**Background.** Each corner of a four-wheeled robot is a welded frame like the back of a bicycle. This is its spine, which the main members meet.

**Requirements**, measured along the spine from the axis of the shell at its foot:
- The shell is a 41.3 mm tube, crossing at right angles.
- Members are welded on at 30 mm (34.9 mm tube), 230 mm (31.75 mm tube) and 375 mm (31.75 mm tube, square to the spine). All lie in one plane.
- Two plates, 2.66 mm thick, are welded flat against its sides. A 24 mm wide shock eye must fit between them, and they must pass between rocker arms 53 mm apart.
- Bending: 215 N m in the frame's plane at 230 mm, with the wheel at full bump.
- The top is open to rain and will get a push-in plug. There is room up to 480 mm.
- 80 a year, in mud and weather.

Bending at the 230 mm joint sets the tube. A 34.9 mm tube with a 1.5 mm wall has a section modulus of 1,260 mm³, so 215 N m gives 170 MPa even if the side plates carry nothing. A 28.6 mm tube of the same wall would reach about 260 MPa and yield. S235 is enough, and it welds without special care.

The diameter also spaces the plates. They end up 34.9 mm apart inside and 40.2 mm outside, which lets in the 24 mm shock eye and leaves more than 6 mm to each rocker arm.

The tube is sawn square at 426 mm, which leaves 35 mm above the top member for the weld and the plug. The foot is coped to the 41.3 mm shell. The other members are coped to this one, so it needs no further cuts. It is powder-coated with the finished frame.

The part in FreeCAD (millimetres):

```python
"""Seat tube."""

import FreeCAD as App
import Part
from FreeCAD import Vector

SHELL_D = 41.275
SEAT_D = 34.925
SEAT_L = 426
FRAME_WALL = 1.5


def ring(d, wall, length):
    outer = Part.makeCylinder(d / 2, length, Vector(0, 0, 0), Vector(1, 0, 0))
    inner = Part.makeCylinder(d / 2 - wall, length, Vector(0, 0, 0), Vector(1, 0, 0))
    return outer.cut(inner)


def cope(tube, host_d):
    """Fits the end of a tube along x to a tube whose axis crosses it squarely at the origin, along z."""
    host = Part.makeCylinder(host_d / 2, 6 * host_d, Vector(0, 0, -3 * host_d))
    # the seam faces away from the tube, so the coped end stays one face
    host.rotate(Vector(0, 0, 0), Vector(0, 0, 1), 180)
    return tube.cut(host)


tube = ring(SEAT_D, FRAME_WALL, SEAT_L)
tube = cope(tube, SHELL_D)

result = tube
Part.show(result)
```
